- Two tilt cylinders push a truck's mast through four pins, one at each end of each cylinder. Each pin is held by two of these parts, one on either side of the cylinder's end.
- Pin: 20 mm in diameter, turned to 19.94 so that it slides, its axis 75 above a flat steel plate to which the part is fixed.
- Cylinder's end: a spherical bearing 16 wide. The two parts stand 18 apart. At one end of each cylinder its round body, 60 in diameter, begins 28 from the pin's axis, in front of both parts.
- The pin has a flange that lies on one part's outer face. An M6 screw through the flange, 19 below the axis, keeps the pin in and stops it from turning.
- Load: the cylinder pushes along the plate with up to 24.5 kN, shared by the two parts. It pulls with less.
- The pin must pass both parts freely by hand.
- 960 a year.

Each lug takes half the push, 12.3 kN, at 75 mm above its foot. That bends it in its own plane, where a plate is strong.

In 15 mm S355 the upper part is 48 mm wide. At 36 mm below the pin it sees 12.3 kN × 36 / 5760 mm³ = 77 MPa. Below that it widens to 84 mm, which keeps the foot at 52 MPa and lengthens the weld. The pin bears on the hole with 41 MPa.

Every lug has the M6 thread, though only one of each pair uses it. So all eight are the same piece, and a pin can go in from either side.

The outline is laser-cut. The pin's hole is reamed after welding, together with its mate's, because two holes finished beforehand would no longer line up once the welds had shrunk. The model shows it finished at 20, which leaves the pin 0.06 of play. Before welding it is cut to 18 only, so that a core drill can bring the pair into line ahead of the reamer.

The model, in build123d:

```python
"""Clevis lug."""

from functools import cache
from build123d import *

GROUND = 60
HEAVY = 20
BALL_BORE = 20
PIVOT_Z = 950
TILT_ARM = 795
PIN_Z = PIVOT_Z - TILT_ARM
LUG_T = 15
LUG_R, PIN_SCREW = 24, (0, -19)
CUT = Mode.SUBTRACT


def both_sides(right):
    """The corners of a symmetric outline, from those of its right half."""
    return right + [(-c[0], *c[1:]) for c in reversed(right)]


def rounded(corners):
    """A face from corners (x, y) or (x, y, radius)."""
    face = Face(Wire.make_polygon([c[:2] for c in corners]))
    for x, y, r in (c for c in corners if len(c) > 2):
        face = face.fillet_2d(r, [face.vertices().sort_by_distance((x, y, 0))[0]])
    return face


def holes(points, d):
    with Locations(*points):
        Circle(d / 2, mode=CUT)


def lug(corners):
    """One cheek of a clevis, about its pin."""
    with BuildPart() as p:
        with BuildSketch():
            add(rounded(corners))
            holes([(0, 0)], BALL_BORE)
            holes([PIN_SCREW], 6)
        extrude(amount=LUG_T)
    return p.part


@cache
def make_clevis_lug():
    return lug(both_sides([(42, GROUND + HEAVY - PIN_Z), (LUG_R, -36, 20), (LUG_R, LUG_R, 20)]))


result = make_clevis_lug()
```
